A pair of pulleys with level axes 56 mm apart takes in two 2 mm cables, one from each side, and drops both to a common counterweight. The part links the front ends of their sleeves, flat faces 9.9 mm across with an M6 screw through each, so that the pair keeps its distance and shifts sideways as one; the pulleys, 54 mm across and 8 mm wide, with 1 mm chamfers on both edges of the rim, have their middle plane 4.2 mm behind those faces, and a slack cable must not leave its groove. A fixed plate stands 10.4 mm behind the same faces and rises 18 mm above the axes, the roof lies 35 mm below them, and each cable pulls outward and down with 46 N, or one alone with 92 N if the other breaks; yearly need 30, indoors, with solvent vapour.

Both cables pull the pulleys apart, so a plain tie across the sleeves' ends does the holding, and its upper edge can be folded over as a cable guard. It is laser-cut from 2 mm stainless 304 and bent once.

Two 6.6 mm holes 56 mm apart take the M6 screws. Strength is no concern: 92 N over the 33 x 2 mm of flat sheet beside a hole is 1.4 MPa.

The lip lies 28 mm above the axes, 1 mm over the pulleys' rims, which is too little for a 2 mm cable to pass. It reaches 11 mm back and so covers the whole width of the pulleys. At that height it clears the top of the fixed plate by 10 mm and can slide along above it.

At 90 mm wide, the lip extends 17 mm beyond each axis, over the place where the cable runs onto the pulley.

The model, in FreeCAD:

```python
"""Adjuster slider. The origin lies between the two axles, on the face that bears on them."""

import FreeCAD as App
import Part
from FreeCAD import Vector

FORE = Vector(0, -1, 0)
CLEAR = {3: 3.4, 4: 4.5, 5: 5.5, 6: 6.6, 12: 13, 3.5: 4, 4.2: 4.6, 4.8: 5.5}  # clearance holes by screw size
PULLEY_R = 25
BRACKET_T = 2
MID = BRACKET_T / 2
LIP_R = PULLEY_R + 4
SLIDER_LINE = [(-MID, -14), (-MID, LIP_R), (11, LIP_R)]
DROP_PULLEY_X = PULLEY_R + 3


def bent(middle_line, t, r, width):
    """A strip of thickness t along its middle line, bent at inside radius r.

    The line has three (y, z) points and one square corner.
    """
    start, corner, end = [Vector(-width / 2, y, z) for y, z in middle_line]
    u = (start - corner).normalize()
    v = (end - corner).normalize()
    centre = corner + (u + v) * (r + t / 2)
    diagonal = (u + v).normalize()

    # inside of the bend
    a = start + v * (t / 2)
    b = centre - v * r
    c = centre - u * r
    d = end + u * (t / 2)
    # outside of the bend
    e = end - u * (t / 2)
    f = centre - u * (r + t)
    g = centre - v * (r + t)
    h = start - v * (t / 2)

    section = Part.Wire([
        Part.LineSegment(a, b).toShape(),
        Part.Arc(b, centre - diagonal * r, c).toShape(),
        Part.LineSegment(c, d).toShape(),
        Part.LineSegment(d, e).toShape(),
        Part.LineSegment(e, f).toShape(),
        Part.Arc(f, centre - diagonal * (r + t), g).toShape(),
        Part.LineSegment(g, h).toShape(),
        Part.LineSegment(h, a).toShape(),
    ])
    return Part.Face(section).extrude(Vector(width, 0, 0))


p = bent(SLIDER_LINE, BRACKET_T, BRACKET_T, 90)
for s in (-1, 1):
    p = p.cut(Part.makeCylinder(CLEAR[6] / 2, BRACKET_T, Vector(s * DROP_PULLEY_X, 0, 0), FORE))

result = p
Part.show(result)
```
